In a robot's forearm gearbox, a motor pinion drives a counter shaft. Design the gear on that shaft, 1,500 a year.

Measure along the shaft from the face of its ball bearing, whose inner ring is 27 mm across outside. The seat is 17 mm in diameter and runs from 0 to a shoulder at 29 mm. It has a 5 × 5 × 25 mm key, from 2 to 27 mm. The pinion has 20 teeth, module 1.5, 20°, reaching from 3 to 29 mm, at 105 mm centre distance.

Two other gears turn on a parallel axis 108.75 mm away. One has a tip radius of 31.5 mm and lies from 3 to 15 mm, with a hub of 11 mm radius on to 24 mm. The other has a tip radius of 69 mm and lies from 31 to 43 mm. Peak torque on the shaft is 66 N m, in oil, in both directions.

At 105 mm centres the gear needs 2 × 105 / 1.5 − 20 = 120 teeth, with a tip radius of 91.5 mm. It reaches to within 17 mm of the parallel axis, so its rim has to pass between the two gears there, in the gap from 15 to 31 mm. I place 12 mm wide teeth from 17 to 29 mm, 2 mm clear on both sides.

The tooth force is 66 / 0.09 = 730 N, modest for 12 mm of case-hardened 16MnCr5. The blank is turned, broached, hobbed and hardened, and its bore is ground. The teeth are cut 0.14 mm thin for backlash and hardening growth.

The hub fills the full 29 mm between bearing and shoulder, so it can't shift, and it covers the whole key. It is 32 mm across, but its first 2 mm are turned down to 24 mm, so that it touches only the bearing's inner ring.

The part in build123d (millimetres):

```python
"""Counter wheel."""

from collections import namedtuple
from math import acos, cos, degrees, pi, radians, sin, tan
from build123d import *

X = Vector(1, 0, 0)
Z = Vector(0, 0, 1)
Turned = namedtuple("Turned", "outside inside grooves bore_grooves", defaults=[(), (), ()])  # steps (diameter, length); grooves (diameter, from, width)
Gear = namedtuple("Gear", "module teeth start width")
Key = namedtuple("Key", "shaft wide high in_shaft in_hub length")


def polar(radius, angle, about=(0, 0)):
    return about[0] + radius * cos(radians(angle)), about[1] + radius * sin(radians(angle))


def spaced(count, first=0):
    return [first + 360 * k / count for k in range(count)]


def tips(gear):
    return gear.module * (gear.teeth + 2)


def thinning(gear):
    """How much thinner the teeth are hobbed: the backlash, and room for what the quench does to them."""
    return round(gear.module * (BACKLASH + QUENCH * gear.teeth * tan(radians(20))), 2)


def length_of(turned):
    return sum(length for _, length in turned.outside)


def pitch_of(holes):
    return holes.fine or PITCH[holes.d]


PITCH = {3: 0.5, 4: 0.7, 5: 0.8, 6: 1, 8: 1.25, 10: 1.5, 12: 1.75, 16: 2}
LEAD_IN = 0.5
BACKLASH = 0.03
QUENCH = 0.0015  # the most that hardening swells a gear and puts it out of round, as a share of its radius
DRILL_POINT = 0.3
KEY_17 = Key(17, 5, 5, 3, 2.3, 25)
COUNTER_WHEEL = Gear(1.5, 120, 17, 12)
COUNTER_WHEEL_BLANK = Turned([(24, 2), (32, 15), (tips(COUNTER_WHEEL), 12)], [(17, 29)])


def plane_z(z, about=(0, 0)):
    return Plane((*about, z), X, Z)


def outline(corners):
    """A polygon (u, v), rounded where a corner has a radius (u, v, r)."""
    points = [corner[:2] for corner in corners]
    clockwise = sum(a[0] * b[1] - a[1] * b[0] for a, b in zip(points, points[1:] + points[:1])) < 0
    with BuildSketch(mode=Mode.PRIVATE) as sketch:
        Polygon(*(points[::-1] if clockwise else points), align=None)
        for u, v, radius in (corner for corner in corners if len(corner) > 2):
            fillet(sketch.vertices().sort_by_distance((u, v, 0))[0], radius)
    return sketch.sketch.face()


def spin(corners, way=Z, about=(0, 0, 0), mode=Mode.ADD):
    """Revolves a profile (radius, place along the axis)."""
    across = Z if abs(way.X) == 1 else X
    return revolve(Plane(about, across, across.cross(way)) * outline(corners), Axis(about, way), mode=mode)


def rod(points, way, diameter, length, mode=Mode.ADD):
    with Locations(*(Plane(point, z_dir=way).location for point in points)):
        Cylinder(diameter / 2, length, align=(Align.CENTER, Align.CENTER, Align.MIN), mode=mode)


def drill(*groups):
    for holes in groups:
        rod(holes.at, holes.into, holes.d, holes.depth, Mode.SUBTRACT)
        if holes.kind in ("tap", "ream"):
            rod(holes.at, holes.into, *pilot_hole(holes), Mode.SUBTRACT)
        if holes.kind in ("spot", "gauge"):
            with Locations(*(Plane(at + holes.into * holes.depth, z_dir=holes.into).location for at in holes.at)):
                Cone(holes.d / 2, 0, DRILL_POINT * holes.d, align=(Align.CENTER, Align.CENTER, Align.MIN), mode=Mode.SUBTRACT)


def pilot_hole(holes):
    """Diameter and depth of what is drilled before a tap or reamer."""
    return (holes.d - pitch_of(holes), holes.depth + 2 * pitch_of(holes)) if holes.kind == "tap" else (holes.d - 0.25, holes.depth + 1)


def stepped(steps, start=0):
    """The corners (radius, z) of a row of steps."""
    corners = []
    for diameter, length in steps:
        corners += [(diameter / 2, start), (diameter / 2, start + length)]
        start += length
    return corners


def broken(corners):
    """The same anticlockwise profile with a lead-in on each square outer edge."""
    result = []
    for before, corner, after in zip(corners[-1:] + corners, corners, corners[1:] + corners[:1]):
        a, b = Vector(corner[:2]) - Vector(before[:2]), Vector(after[:2]) - Vector(corner[:2])
        if len(corner) == 2 and corner[0] and a.cross(b).Z > 0 and abs(a.dot(b)) < 1e-6 and min(a.length, b.length) > 1.6 * LEAD_IN:
            result += [tuple(Vector(corner) + way.normalized() * LEAD_IN)[:2] for way in (-a, b)]
        else:
            result.append(corner)
    return result


def profile(turned):
    return broken(stepped(turned.outside) + stepped(turned.inside or [(0, length_of(turned))])[::-1])


def groove(diameter, start, width):
    spin([(diameter / 2, start), (diameter, start), (diameter, start + width), (diameter / 2, start + width)], mode=Mode.SUBTRACT)


def turn(turned):
    spin(profile(turned))
    for size in turned.grooves:
        groove(*size)
    for diameter, start, width in turned.bore_grooves:
        rod([(0, 0, start)], Z, diameter, width, Mode.SUBTRACT)


def cut_teeth(gear):
    """Involute teeth of 20 degrees, the first on +X."""
    pitch = gear.module * gear.teeth / 2
    base, root, beyond = pitch * cos(radians(20)), pitch - 1.25 * gear.module, pitch + 1.1 * gear.module

    def flank(radius, side):
        roll, at_pitch = acos(min(base / radius, 1)), radians(20)
        half = (pi * gear.module / 2 + thinning(gear)) / (2 * pitch) + tan(roll) - roll - tan(at_pitch) + at_pitch
        return polar(radius, 180 / gear.teeth + side * degrees(half))

    low = max(base, root + 0.2)
    with BuildSketch(mode=Mode.PRIVATE) as gaps:
        with BuildLine(mode=Mode.PRIVATE) as gap:
            for side in (-1, 1):
                ThreePointArc(flank(low, side), flank((low + beyond) / 2, side), flank(beyond, side))
            Polyline(flank(low, -1), flank(root, -1), flank(root, 1), flank(low, 1))
            Line(flank(beyond, 1), Vector(flank(beyond, -1)).rotate(Axis.Z, 360 / gear.teeth))
        teeth = Wire([Rot(0, 0, angle) * edge for angle in spaced(gear.teeth) for edge in gap.edges()])
        add(Face(Wire.make_circle(beyond + 2), [teeth]), clean=False)
    extrude(plane_z(gear.start) * gaps.face(), gear.width, Z, clean=False, mode=Mode.SUBTRACT)


def hub_keyway(key, start, length):
    with Locations((0, 0, start)):
        Box(key.shaft / 2 + key.in_hub, key.wide, length, align=(Align.MIN, Align.CENTER, Align.MIN), mode=Mode.SUBTRACT)


blank = COUNTER_WHEEL_BLANK
gear = COUNTER_WHEEL
key = KEY_17
holes = ()

with BuildPart() as part:
    turn(blank)
    if key:
        hub_keyway(key, 0, length_of(blank))
    drill(*holes)
    if gear:
        cut_teeth(gear)

result = part.part
```
